A padlock's plug must not turn until the right key is in. This part blocks it by lying across the joint between plug and body, behind a 5 mm key pin.

Measured from the plug's axis:
- Plug surface 4.47, body bore 4.5.
- The chamber in the body is 2.5 mm in diameter and closed by a cap at 16.8.
- With no key, the key pin's outer end rests at 3.66. A passing key lifts it by up to 2.76 mm.
- The spring behind is 2.2 mm outside and 3.6 mm long when solid. It must never go solid in normal use.
- If someone lifts the whole stack with a comb, pin, driver and solid spring together must not fit outside the plug.
- A forced twist of 1 N m on the plug may fall on one driver alone.
- Two per lock, 400,000 a year.

Two limits bracket the length. The chamber outside the plug is 16.8 − 4.5 = 12.3 mm, so the driver must exceed 12.3 − 5 − 3.6 = 3.7 mm to defeat a comb. At full lift the pin ends at 6.42, so anything beyond 16.8 − 6.42 − 3.6 = 6.8 mm would make the spring solid. I take 5 mm.

At rest the driver reaches 0.8 mm into the plug. A 1 N m twist puts 224 N on it, and over 4.6 mm² that is 49 MPa, which brass C360 carries easily.

It is a plain cylinder, 2.42 mm in diameter, turned from wire and tumbled. Both ends have only a 0.15 mm chamfer. That breaks the edge, but gives a nearly correct key little slope to cam the driver out of the plug.

The model, in FreeCAD:

```python
"""Plain driver. z runs outward from the end on the key pin, which rests 3.66 mm from the plug's axis.

Plain behind the longest key pins, where a neck would never reach the shear line; else a spool."""

import FreeCAD as App
import Part
from FreeCAD import Vector

CODE_STEP = 0.5
PIN_D = 2.42
DRIVER_CHAMFER = 0.15  # small, so that a key one step off cannot cam a driver out
SHORTEST_DRIVER = 5
SPOOL_D, SPOOL_RIM = 1.7, 0.8
step = 0

length = SHORTEST_DRIVER + step * CODE_STEP
driver = Part.makeCylinder(PIN_D / 2, length)
if step:
    neck_length = length - 2 * SPOOL_RIM
    neck = Part.makeCylinder(PIN_D, neck_length, Vector(0, 0, SPOOL_RIM)).cut(
        Part.makeCylinder(SPOOL_D / 2, neck_length, Vector(0, 0, SPOOL_RIM))
    )
    driver = driver.cut(neck)
rims = [
    e
    for e in driver.Edges
    if isinstance(e.Curve, Part.Circle) and abs(e.Curve.Radius - PIN_D / 2) < 1e-6
]
driver = driver.makeChamfer(DRIVER_CHAMFER, rims)

result = driver
Part.show(result)
```
